Buyers look first at the lens of a toy quadcopter's camera, and this ring frames it and should look like the trim of a real camera. Heights count outward from the housing's front face: the ring is held in a round opening of 11.9 mm radius in a 1.2 mm wall, which is made in two halves that close around it from the sides and has a flat 11.3 mm below the centre; the lens barrel, 11 mm in diameter, ends at 4.6 mm, and the square lens holder behind begins at -4.8 mm. It must not turn or fall out when the craft drops 1 m, it lives outdoors, and 30,000 are needed a year.

ABS takes chrome plating well, so a moulded ring can look like turned metal at little weight. Twelve notches round the rim add to that look.

No screw or glue is needed, because the housing closes around the ring. A groove 1.3 mm wide takes the 1.2 mm wall between the rim, 14.5 mm in radius, and a flange of 12.7 mm behind it. The neck has 0.1 mm clearance, and its flat at 11.2 mm stops it turning. Two slides form the groove. All these sizes are over the plating, which adds about 0.03 mm to each face, so the mould makes the groove 1.36 mm wide, the neck and its flat 0.03 mm nearer the centre, and the hole for the lens 11.36 mm.

The front stands 5 mm out, 0.4 mm beyond the lens barrel, so the ring touches a flat floor first. Its hole is 11.3 mm, which leaves 0.15 mm round the barrel. The back ends at -2.4 mm, clear of the lens holder, and is hollowed to leave a 1.2 mm front. The rim stays about 4 mm thick between the notches, so sink marks under the chrome must be watched in the first mouldings.

The part in CadQuery (millimetres):

```python
"""Bezel."""

import math
import cadquery as cq

WALL = 1.2
DRAFT = 0.6
GAP, RUN = 0.1, 0.3  # play of the wall in the groove, and of the lens barrel in its hole, on the diameter
BEZEL_R, BEZEL_H, LENS_R, BEZEL_NOTCHES = 14.5, 5, 5.5, 12
BEZEL_NECK_R, BEZEL_FLAT = 11.8, 11.2


def taper(root, tip, draft=DRAFT):
    return abs(tip - root) * math.tan(math.radians(draft))


def rib(x0, x1, y0, y1, root, tip):
    """A drafted rib or blade of steel, with these sizes at its tip."""
    g = taper(root, tip)
    return (
        cq.Workplane("XY", origin=((x0 + x1) / 2, (y0 + y1) / 2, tip))
        .rect(x1 - x0, y1 - y0)
        .workplane(offset=root - tip)
        .rect(x1 - x0 + 2 * g, y1 - y0 + 2 * g)
        .loft(ruled=True)
    )


def turned(points):
    """A polygon of (radius, height), revolved about z."""
    return cq.Workplane("XZ").polyline(points).close().revolve(360, (0, 0, 0), (0, 1, 0))


def bezel_room():
    return turned([(0, -2.4), (BEZEL_NECK_R - 1.5, -2.4), (BEZEL_NECK_R - 1.6, BEZEL_H - WALL), (0, BEZEL_H - WALL)])


groove = -WALL - GAP
bezel = turned([
    (0, -2.4),
    (BEZEL_NECK_R + 0.9, -2.4),
    (BEZEL_NECK_R + 0.9, groove),
    (BEZEL_NECK_R, groove),
    (BEZEL_NECK_R, 0),
    (BEZEL_R, 0),
    (BEZEL_R - 0.1, BEZEL_H - 0.7),
    (BEZEL_R - 0.8, BEZEL_H),
    (0, BEZEL_H),
])

notch = rib(-0.8, 2, -1.5, 1.5, BEZEL_H + 1, 1.5).val()
notches = (
    cq.Workplane("XY")
    .polarArray(BEZEL_R, 15, 360, BEZEL_NOTCHES)
    .eachpoint(lambda loc: notch.moved(loc))
)
bezel = bezel.cut(notches)

key = cq.Workplane("XY", origin=(-10, -BEZEL_R, groove)).box(20, BEZEL_R - BEZEL_FLAT, -groove, centered=False)
bezel = bezel.cut(key)  # keys it in the halves

lens_hole = cq.Workplane("XY").circle(LENS_R + RUN / 2).extrude(BEZEL_H)
bezel = bezel.cut(bezel_room()).cut(lens_hole)

result = bezel
```
